- Job: hold the slick rail that pushes the ball ahead of a football robot. Four a year.
- Datum: the wheel axle's middle, on the floor; distances run forward and to each side.
- Hangs on six M6 rods with 14 mm flange nuts above and below: 155 forward and 122 to the side, 130 and 148, 104 and 151.
- The rail screws on from below. It is 4.76 mm thick and 22 mm wide, with its working edge at radius 113 about a point 285 forward, over 45 degrees each way. Its ends reach 205 forward. Three 2.9 x 13 tapping screws sit on radius 128, at 0 and ±38 degrees.
- The rail's edge must meet the ball before this part does.
- Underside 142 mm up, on top of the kicker's coil block; the deck's underside is at 220.
- Load: 80 N backward and 20 N upward, with the ball jammed against an obstacle.
- Indoors.

The load is small and the outline is large, so I rout this from 9 mm plywood: no tooling, and wood screws hold in it directly. The 13 mm screws pass 4.76 mm of rail and go 8.2 mm into the wood without breaking through.

The hollow front edge has a radius of 118 mm, 5 mm behind the rail's edge, so the ball touches only the rail. The three 2.1 mm pilot holes lie 10 mm in from that edge. The tips run to 210 mm forward, just past the rail's ends.

At the rear rods, 14 mm of wood remains beside and behind the hole centres, which covers the nuts' flanges. On the centre line the plate is 77 mm deep. Taking the 20 N upward load over the 244 mm between the front rods gives 1.2 N m, or 1.2 MPa in a section of 77 by 9 mm. Plywood carries that easily.

The model, in CadQuery:

```python
"""Upper fork. The wheel axle lies at x = 0 and forward is -x; z = 0 is the plate's underside, 142 mm above the floor."""

from math import cos, radians, sin
import cadquery as cq

LEFT, RIGHT = -1, 1
SIDES = (LEFT, RIGHT)


def polar(r, angle, centre=(0, 0)):
    return centre[0] + r * cos(radians(angle)), centre[1] + r * sin(radians(angle))


def paired(*points):
    """Each point on the left, then on the right."""
    return [(x, side * y) for side in SIDES for x, y in points]


CLEAR = {3: 3.4, 4: 4.5, 5: 5.5, 6: 6.6, 8: 9}
THIN_PLY = 9
FORK_R = 113
FORK_CENTRE = (-285, 0)
PAD_W = 5
GLIDE_PILOT = 2.1
GLIDE_SCREWS = [polar(FORK_R + 15, a, FORK_CENTRE) for a in (-38, 0, 38)]
UPPER_FORK = [(-210, 103, 4), (-166, 165, 10), (-90, 165, 10)]
FORK_RODS = paired((-155, 122), (-130, 148), (-104, 151))


def symmetric(half):
    return [*half, *[(c[0], -c[1], *c[2:]) for c in reversed(half)]]


corners = symmetric(UPPER_FORK)

plate = cq.Workplane("XY").polyline([c[:2] for c in corners]).close().extrude(THIN_PLY)
for x, y, r in corners:
    plate = plate.edges(cq.selectors.NearestToPointSelector((x, y, THIN_PLY / 2))).fillet(r)

result = (
    plate.faces(">Z")
    .workplane(origin=(0, 0, 0))
    .moveTo(*FORK_CENTRE)
    .circle(FORK_R + PAD_W)
    .cutThruAll()
    .pushPoints(FORK_RODS)
    .hole(CLEAR[6])
    .pushPoints(GLIDE_SCREWS)
    .hole(GLIDE_PILOT)
)
```
